This is the part of a melon gripper that touches the fruit and also moves it: air alone must bend it. Eight work together, 12,000 are needed a year.

Datum: the gripping face, at the rim of the metal holder; up is into the holder.

- Holder: a flat wall in the plane of the gripping face, with an air port 15 mm up and a slot 16.8 by 3.4 by 2 mm, 22.7 mm up. The pocket is 24 mm wide near that wall, 22 mm wide at its far side, 29 mm deep, with a ledge beyond 21.8 mm that rises at 4 degrees, from 3.1 to 3.6 mm up.
- A rigid plug enters from above, its head resting 25.3 mm up. It squeezes a wall of 2.2 mm against the metal. It reaches down to 7.3 mm above the rim, is hollow and open below, and has a 5 mm hole at the air port.
- Neighbours stand at 31 mm pitch.
- Reach below the rim: 75 to 95 mm.
- Tip travel: at least 30 mm inward at 100 kPa, 25 mm outward at -80 kPa; relief at 120 kPa.
- Press with 3 N, 70 mm down. Food contact, wet; 1 million cycles.

One side has to grow while the other keeps its length. A 5 mm pad wall forms the gripping side, and five hollow ribs at 14 mm pitch form the other. Pressure unfolds the ribs and curls the finger inward; vacuum folds them. The valleys get shallower toward the root, from 16 to 20 mm off the pad, so the finger is stiffest where the moment is largest.

Food-grade silicone, about 55 Shore A, is pressed between two plates round a steel mandrel. The finger must then stretch off it by 43 per cent at the narrowest throat, from 50 to 71 mm round. Rib and side walls of about 2.5 mm and rounded chambers allow that. Life is still to be tested.

The free part is 83 mm long. The root has a shoulder for the ledge, a heel for the slot and a 0.4 mm bead round its air eye. Its upper 7 mm has full corners, so the plug squeezes it all round. Cross stripes 1.8 mm deep break up the pad.

The part in build123d (millimetres):

```python
"""Finger.

z = 0 lies 37 above the holder's rim, y = 0 is the gripping face, and the ribs lie toward -y.
In the side view, along runs down the pad from the rim, and deep from the pad toward the ribs.
The holder is a block, which has the flat wall, and a cap, which has the pocket; the insert is the rigid plug.
"""

import functools
import math
from build123d import *

FREE_LENGTH = 83
FINGER_WIDTH = 24
FINGER_DEPTH = 28
RIBS = 5
RIB_PITCH = 14
FIRST_RIB = 8
CROWN_WIDTH, CROWN_THICK, CROWN_R = 22, 8, 3.7
VALLEY_DEPTHS = (20, 18, 16, 16, 16)  # the finger is stiffest at its root
VALLEY_WIDTH, VALLEY_R = 4.4, 1.9
RIB_EDGE_R = 2.8
PAD_THICK, PAD_BEVEL = 4.6, 1.5
TIP_WIDTH, TIP_TAPER, TIP_R = 15, 13, 4
SCOOP_ALONG, SCOOP_DEEP, SCOOP_R = 70, 14, 9
NOSE_ALONG, NOSE_DEEP = 82, 8
PAD_WALL, SIDE_WALL, RIB_WALL, CROWN_WALL = 5, 2.6, 2.5, 3.3  # a mean wall under 3 strips off the mandrel, and the narrowest throat stretches by 43 %
ROOM_R, ROOM_EDGE_R = 3, 1.5  # inside corners, along the pad and over the ribs
ROOM_END, ROOM_END_DEEP = 73, 9  # the room runs on into the tip, so that no lump is left to cure
STRIPES, FIRST_STRIPE, STRIPE_PITCH = 10, 6, 7
STRIPE_LONG, STRIPE_WIDE, STRIPE_DEEP, STRIPE_R = 15, 3.4, 1.8, 1
ARCH_FROM, ARCH_HIGH, ARCH_DEEP = 75, 5, 3  # the last stripe follows the tip
ROOT_LENGTH, ROOT_DEPTH, ROOT_R = 25.3, 29, 3  # the root ends so far above the rim, under the insert's head
ROOT_SHOULDER, LEDGE_DRAFT = 3, 4  # the shoulder lies on the cap's ledge, so far above the rim
HEEL_Z, HEEL_LONG, HEEL_WIDE, HEEL_OUT = -14.5, 16, 3, 2  # a bead on the root's pad side, which lies in a slot of the block
ROOT_WALL, SOCKET_END, SOCKET_BLEND, BLEND_DEEP = 2.2, -28.5, 6, 12  # the wall is thin only where cap and block back it
SOCKET_LEAD, EYE_D = 0.8, 4.5
EYE_BEAD_D, EYE_BEAD_R, EYE_BEAD_HIGH = 6.4, 0.7, 0.4  # a bead round the eye seals on the block
SEAL_LENGTH, SEAL_CORNER_R = 7, 0.5  # so far the root has no bevels, and fills the corners between cap and block
BLOCK_HEIGHT = 37
PORT_Z = -22
MAX = Align.MAX
MID = Align.CENTER


def tan(degrees):
    return math.tan(math.radians(degrees))


def round_corners(sketch, corners):
    """Rounds those corners (u, v, radius) of a sketch that have a radius."""
    for u, v, radius in corners:
        if radius:
            fillet(sketch.vertices().sort_by_distance((u, v, 0))[0], radius)


def outline(corners):
    """A face through corners (u, v, radius)."""
    with BuildSketch() as sketch:
        with BuildLine():
            Polyline([corner[:2] for corner in corners], close=True)
        make_face()
        round_corners(sketch, corners)
    return sketch.sketch


def symmetric(half):
    """Corners on +x, followed by their mirror images."""
    return [*half, *[(-u, v, radius) for u, v, radius in reversed(half)]]


def spot(along, deep):
    """(y, z) of a point in the finger's side view."""
    return -deep, -BLOCK_HEIGHT - along


def side_view(corners):
    """A face through corners (along, deep, radius), for a sketch on Plane.YZ."""
    return outline([(*spot(along, deep), radius) for along, deep, radius in corners])


def facing(along):
    """The plane of the pad there: x across, y toward the root, z deep."""
    return Plane.XZ.shift_origin((0, *spot(along, 0)))


RIB_AT = [FIRST_RIB + k * RIB_PITCH for k in range(RIBS)]
ROOT_TOP = ROOT_LENGTH - BLOCK_HEIGHT
ROOT_END = Plane.XY.offset(ROOT_TOP)


def half_width(deep):
    return FINGER_WIDTH / 2 - (FINGER_WIDTH - CROWN_WIDTH) / 2 * (deep - PAD_THICK) / (FINGER_DEPTH - PAD_THICK)


def section(back, front, inset=0, back_r=0, front_r=0):
    """The finger's tapered section between two depths, so far inside its sides."""
    return outline(symmetric([(half_width(back) - inset, -back, back_r), (half_width(front) - inset, -front, front_r)]))


def shoulder(deep):
    """Where along the finger its root lies on the cap's ledge."""
    return -ROOT_SHOULDER - (deep - VALLEY_DEPTHS[0]) * tan(LEDGE_DRAFT)


def rib_corners(inside):
    """The root and the zigzag of the ribs in side view, on the skin or inside it."""
    wall, crown_wall, root_wall = (RIB_WALL, CROWN_WALL, ROOT_WALL) if inside else (0, 0, 0)
    front, neck = ROOT_DEPTH - root_wall, VALLEY_DEPTHS[0] - wall
    base, crown = (RIB_PITCH - VALLEY_WIDTH) / 2 - 0.9 * wall, CROWN_THICK / 2 - 0.9 * wall
    root_r, valley_r, crown_r = (ROOT_R - wall / 2, VALLEY_R + 0.9 * wall, CROWN_R * 2 * crown / CROWN_THICK)
    corners = [(-ROOT_LENGTH, front, 0), (shoulder(front) - wall, front, root_r), (shoulder(neck) - wall, neck, valley_r)]
    for k, along in enumerate(RIB_AT):
        corners.append((along - base, VALLEY_DEPTHS[k] - wall, valley_r))
        corners += [(along + ahead, FINGER_DEPTH - crown_wall, crown_r) for ahead in (-crown, crown)]
        corners += [(along + base, deep - wall, valley_r) for deep in VALLEY_DEPTHS[k + 1:k + 2]]
    return corners


def rib_edges(part, deeper):
    """The edges that run up and down over root and ribs."""
    backs = [f for f in part.faces() if all(abs(f.normal_at(v).X) < 1e-5 for v in f.vertices()) and -f.center().Y > deeper and f.center().Z < ROOT_TOP - 0.1]
    return [e for f in backs for e in f.edges() if abs((e @ 0.5).X) > 1e-3]


def socket_plan(grown=0):
    """Plan of the socket in the finger's root."""
    wall = ROOT_WALL - grown
    return section(wall, ROOT_DEPTH - wall, wall, ROOM_R + grown, ROOM_EDGE_R + max(grown, 0))


@functools.cache
def finger_skin():
    """The finger's outside, without its air room."""
    tail = [(SCOOP_ALONG, SCOOP_DEEP, SCOOP_R), (NOSE_ALONG + 3, NOSE_DEEP - 1.5, 0), (NOSE_ALONG + 3, 0, 0), (-ROOT_LENGTH, 0, 0)]
    half, nose_from = FINGER_WIDTH / 2, RIB_AT[-1] + 2
    with BuildPart() as pad:
        with BuildSketch(ROOT_END):
            add(outline(symmetric([(half - PAD_BEVEL, 0, 0), (half, -PAD_BEVEL, 0), (half, -PAD_THICK, 0)])))
        extrude(amount=-ROOT_LENGTH - FREE_LENGTH - 2)
        # Tip with cut corners
        with BuildSketch(facing(FREE_LENGTH)):
            with Locations((0, TIP_TAPER + 3)):
                Rectangle(2 * FINGER_WIDTH, 2 * TIP_TAPER, align=(MID, MAX))
            flare = (half - TIP_WIDTH / 2) * (TIP_TAPER + 3) / TIP_TAPER
            add(outline(symmetric([(TIP_WIDTH / 2, 0, TIP_R), (TIP_WIDTH / 2 + flare, TIP_TAPER + 3, 0)])), mode=Mode.SUBTRACT)
        extrude(amount=2 * PAD_THICK, both=True, mode=Mode.SUBTRACT)
        # Grip stripes
        with BuildSketch(*[facing(FIRST_STRIPE + k * STRIPE_PITCH) for k in range(STRIPES)]):
            RectangleRounded(STRIPE_LONG, STRIPE_WIDE, STRIPE_R)
        extrude(amount=STRIPE_DEEP, mode=Mode.SUBTRACT)
        with BuildSketch(facing(ARCH_FROM)):
            add(outline([(STRIPE_LONG / 2 + STRIPE_R, 0, STRIPE_R / 2), (-STRIPE_LONG / 2 - STRIPE_R, 0, STRIPE_R / 2), (0, -ARCH_HIGH - 1, ARCH_HIGH)]))
        extrude(amount=ARCH_DEEP, mode=Mode.SUBTRACT)
        # Full corners where the insert squeezes the root all round
        with BuildSketch(ROOT_END):
            add(outline(symmetric([(half, 0, SEAL_CORNER_R), (half, -PAD_THICK, 0)])))
        extrude(amount=-SEAL_LENGTH)
        # Heel
        with BuildSketch(Plane.XZ):
            with Locations((0, HEEL_Z)):
                SlotOverall(HEEL_LONG, HEEL_WIDE)
        extrude(amount=-HEEL_OUT)
        fillet(pad.faces().sort_by(Axis.Y)[-1].edges(), HEEL_WIDE / 4)
    with BuildPart() as part:
        # Root and ribs
        with BuildSketch(ROOT_END):
            add(section(PAD_THICK, ROOT_DEPTH + 1))
        extrude(amount=-ROOT_LENGTH - FREE_LENGTH)
        with BuildSketch(Plane.YZ):
            add(side_view([*rib_corners(inside=False), *tail]))
        extrude(amount=FINGER_WIDTH, both=True, mode=Mode.INTERSECT)
        # Round nose
        with BuildSketch(facing(nose_from)):
            Rectangle(2 * FINGER_WIDTH, 2 * (NOSE_ALONG - nose_from), align=(MID, MAX))
            Ellipse(half + 0.1, NOSE_ALONG - nose_from, mode=Mode.SUBTRACT)
        extrude(amount=2 * FINGER_DEPTH, both=True, mode=Mode.SUBTRACT)
        fillet(rib_edges(part.part, NOSE_DEEP - 1), RIB_EDGE_R)
        add(pad)
        # Eye to the block's air port, and the bead that seals it
        with Locations(Plane.XZ.offset(EYE_BEAD_R - EYE_BEAD_HIGH).location * Pos(0, PORT_Z, 0)):
            Torus(EYE_BEAD_D / 2, EYE_BEAD_R)
        with BuildSketch(Plane.XZ):
            with Locations((0, PORT_Z)):
                Circle(EYE_D / 2)
        extrude(amount=PAD_WALL, mode=Mode.SUBTRACT)
    return part.part


@functools.cache
def finger_room():
    """The air room: the socket, a passage along the pad and a chamber in each rib, with no sharp corner."""
    with BuildPart() as part:
        with BuildSketch(ROOT_END):
            add(section(PAD_WALL, ROOT_DEPTH, SIDE_WALL, ROOM_R))
        extrude(amount=-ROOT_LENGTH - FREE_LENGTH)
        with BuildSketch(Plane.YZ):
            add(side_view([*rib_corners(inside=True), (SCOOP_ALONG - RIB_WALL, SCOOP_DEEP - RIB_WALL / 2, SCOOP_R), (ROOM_END, ROOM_END_DEEP, ROOM_EDGE_R + 0.5), (ROOM_END, 0, 0), (-ROOT_LENGTH, 0, 0)]))
        extrude(amount=FINGER_WIDTH, both=True, mode=Mode.INTERSECT)
        fillet(rib_edges(part.part, PAD_WALL + 1), ROOM_EDGE_R)
        # Socket, with a lead-in for the insert; it runs out into the passage
        passage = section(PAD_WALL + 0.2, BLEND_DEEP, SIDE_WALL + 0.2, ROOM_R, ROOM_EDGE_R)
        for z, plan in ((SOCKET_END - SOCKET_BLEND, passage), (SOCKET_END, socket_plan()), (ROOT_TOP - SOCKET_LEAD, socket_plan()), (ROOT_TOP, socket_plan(SOCKET_LEAD))):
            with BuildSketch(Plane.XY.offset(z)):
                add(plan)
        loft(ruled=True)
    return part.part


with BuildPart() as part:
    add(finger_skin())
    add(finger_room(), mode=Mode.SUBTRACT)

result = part.part
```
